Background: a microwave chamber for one glass vial is ringed by a waveguide. This cylinder parts the two, and must let 2450 MHz energy into the chamber from all round, so that nothing needs tuning to the load.

Requirements, from the chamber's axis, with 0° toward the feed:

- Inside radius 45 mm, total height 88 mm. The lowest and highest 1 mm sit in rebates of the floor and lid, brazed in a furnace, with room for a 2 mm wall.
- The wave enters at 0° and runs round through 270°, 180° and 90° to a shorting baffle at 54°. A second baffle at 24° closes the short way.
- Each baffle is 2 mm thick and has a tab 10 mm high at mid-height, which must fix this wall's angle.
- The closed space between the baffles must be able to breathe.
- No mechanical load beyond its own handling.
- 300 a year.

Openings are easy to cut in flat sheet and awkward in a tube. So the slots are laser-cut in 2 mm brazing sheet, which is then rolled, with its seam at 0°. The sheet brings its own braze metal for the joints.

Seven upright slots let the wave through, 42° apart from 80° to 332°. That fills the wave's whole path and keeps clear of both baffles. Each is 62 mm long, close to half the free wavelength of 122 mm, and 7 mm wide. They lie across the guide, where they cut the current that runs along it. At least 9 mm of whole wall remains at either end.

The baffles' tabs enter slots 2.2 mm wide, which set the wall's angle. These slots are 14 mm long for a 10 mm tab, but their ends don't vent the space between the baffles. Above and below its tab, each baffle's 2 mm edge lies against the wall and covers the slot, all but a crack of 0.1 mm on either side, which the braze metal fills. So that space breathes into the chamber through a 3 mm hole of its own, at 39° and mid-height, cut in the flat sheet with the slots.

The model, in build123d:

```python
"""Cavity wall. The baffles' edges cover the ends of their slots, so the room between the baffles has a vent hole of its own."""

from math import cos, radians, sin
from build123d import *

UP = (0, 0, 1)
CUT = Mode.SUBTRACT


def polar(radius, angle):
    return radius * cos(radians(angle)), radius * sin(radians(angle))


BORE_R = 45
GUIDE_T = 2
GUIDE_Z = (88, 174)
REBATE = 1
SLOTS, SLOT_STEP, FIRST_SLOT, BAFFLES = 7, 42, 80, (24, 54)
GUIDE_H = GUIDE_Z[1] - GUIDE_Z[0] + 2 * REBATE
WALL_GAP = 0.25
WAVE_SLOT = (7, 62)
SLOT_Z = 40
BAFFLE_SLOT = (2.2, 14)
WALL_VENT = (sum(BAFFLES) / 2, 3)  # angle, midway between the baffles, and diameter
WALL_SLOTS = [*[(FIRST_SLOT + k * SLOT_STEP, SLOT_Z, *WAVE_SLOT) for k in range(SLOTS)], *[(angle, GUIDE_H / 2, *BAFFLE_SLOT) for angle in BAFFLES]]


def rolled_wall(radius, gap):
    """A rolled strip, open by gap degrees each side of +x."""
    with BuildSketch(Plane.XZ.rotated((0, 0, gap))) as section:
        with Locations((radius, 0)):
            Rectangle(GUIDE_T, GUIDE_H, align=Align.MIN)
    revolve(section.sketch, Axis.Z, 360 - 2 * gap)


with BuildPart() as wall:
    rolled_wall(BORE_R, WALL_GAP)
    for angle, z, wide, long in WALL_SLOTS:
        with BuildSketch(Plane((0, 0, z), x_dir=UP, z_dir=(*polar(1, angle), 0))):
            SlotOverall(long, wide)
        extrude(amount=BORE_R + 5, mode=CUT)
    with BuildSketch(Plane((0, 0, GUIDE_H / 2), x_dir=UP, z_dir=(*polar(1, WALL_VENT[0]), 0))):
        Circle(WALL_VENT[1] / 2)
    extrude(amount=BORE_R + 5, mode=CUT)

result = wall.part
```
